The front end of each of an aircraft's two carbon booms must be closed, rounded to the air stream, and weighted to bring the balance forward. Each closure should weigh about 150 g, as near the front as possible. The tube is 25 mm outside and 23 mm inside. A locating pin comes through its wall with its nearest side 44.5 mm behind the tube's end, and reaches 1 mm into the bore. Nothing else is in the way inside. The closure stays in for good, and must not corrode where it touches carbon in damp air. Make six a year.

The pin leaves at most 44 mm of bore, so density decides the material. An aluminium plug of 150 g would need a stem over 120 mm long. Steel does it in 35 mm and stays 9.5 mm clear of the pin.

I turn it from free-cutting bar. The stem is 22.6 mm thick, with a 1 mm chamfer to start it in the tube. That leaves 0.2 mm all round for paint and epoxy. Primer and top coat alone take 0.05 to 0.08 mm: a 22.9 mm stem, with only 0.05 mm all round, would jam or scrape down to bare steel, with no room for epoxy. A half-round head of 26 mm diameter covers the tube's edge, stops the plug at the right depth and rounds the nose.

Stem and head are 14,000 + 4,600 = 18,600 mm³, or 146 g, which is near enough to 150 g. Bare steel against carbon would corrode, so the plug is painted all over.

The part in OpenSCAD (millimetres):

```openscad
// Nose plug.

$fn = 96;

BOOM_BORE = 23;
PLUG_D = 26;
PLUG_PLAY = 0.4;  // on the diameter: room for paint and epoxy
NOSE_PLUG_STEM = 35;  // the booms' front plugs are steel, and their length trims the balance
long = NOSE_PLUG_STEM;

stem = (BOOM_BORE - PLUG_PLAY) / 2;
arc_steps = 24;

rotate_extrude()
    polygon(concat(
        [[0, -long], [stem - 1, -long], [stem, 1 - long], [stem, 0]],
        [for (i = [0 : arc_steps - 1])
            let (a = 90 * i / arc_steps)
            PLUG_D / 2 * [cos(a), sin(a)]],
        [[0, PLUG_D / 2]]
    ));
```
